The brush roller of a robot vacuum needs a core that holds its bristles and blades. Measure along the axis from the middle.

- End plugs with spigots of 5.94 mm, 2.8 mm long, go into both ends; their faces stand at ±72 mm.
- Bristle tufts 2.5 mm thick are anchored by wire staples and need at least 4 mm of depth. They should lie in three V-shaped rows that sweep dirt to the middle and touch the floor almost without a break as the roller turns.
- Three rubber blades are moulded onto the outside, 120° apart. Each lies at 47° in the middle and falls back 0.58° for every millimetre toward either end. Keep tuft centres 15° away from them.
- The outside may be up to 20 mm across.
- It turns at 1,300 rpm with a peak torque of 0.2 N m.
- 100,000 a year.

A moulded core would need pins for tuft holes that point all round, or be thick and slow to cool. Thick-walled ABS tube avoids both: it is extruded, sawn to 144 mm and drilled.

The diameter follows from the holes. They are 4.5 mm deep, the drill's point takes 0.75 mm more, and 0.75 mm of wall is left over the 6 mm bore. With the bore's radius of 3 mm that makes 9 mm, so the tube is 18 mm across.

There are 81 holes of 2.5 mm, in three rows of 27 at 5 mm pitch, which leaves 2.5 mm between neighbours. Each hole is turned 9° from the last, so a row falls back 13 x 9 = 117° from the middle to either end. The next row starts at 120°, so the rows follow each other on the floor almost without a gap.

Each row starts at 26° in the middle, 21° from a blade, and stays about 20° clear at the ends.

CAD program (FreeCAD, mm):

```python
"""Roller core."""

import FreeCAD as App
import Part
from FreeCAD import Vector

CORE_R = 9
CORE_HALF = 72
CORE_BORE = 6
TUFT_PITCH, TUFTS_A_SIDE, TUFT_APEX, TUFT_TWIST, TUFT_D, TUFT_DEPTH = 5, 13, 26, 1.8, 2.5, 4.5  # twist: degrees a mm


def drilled(d):
    """A blind hole with the drill's point; z = 0 at its floor."""
    point = Part.makeCone(0, d / 2, 0.3 * d, Vector(0, 0, -0.3 * d))
    return point.fuse(Part.makeCylinder(d / 2, 10)).removeSplitter()


def roller_angle(from_below):
    """An angle from straight down toward the front, as an angle about the roller's own z."""
    return -90 - from_below


TUFT_PLACES = [App.Placement(Vector(0, 0, TUFT_PITCH * k),
                             App.Rotation(Vector(0, 0, 1), roller_angle(TUFT_APEX + 120 * row - TUFT_TWIST * TUFT_PITCH * abs(k))))
               * App.Placement(Vector(CORE_R - TUFT_DEPTH, 0, 0), App.Rotation(Vector(0, 1, 0), 90))
               for row in range(3) for k in range(-TUFTS_A_SIDE, TUFTS_A_SIDE + 1)]

core = Part.makeCylinder(CORE_R, 2 * CORE_HALF, Vector(0, 0, -CORE_HALF))
core = core.cut(Part.makeCylinder(CORE_BORE / 2, 2 * CORE_HALF, Vector(0, 0, -CORE_HALF)))
tuft = drilled(TUFT_D)
core = core.cut([tuft.transformed(place.toMatrix()) for place in TUFT_PLACES])

result = core
Part.show(result)
```
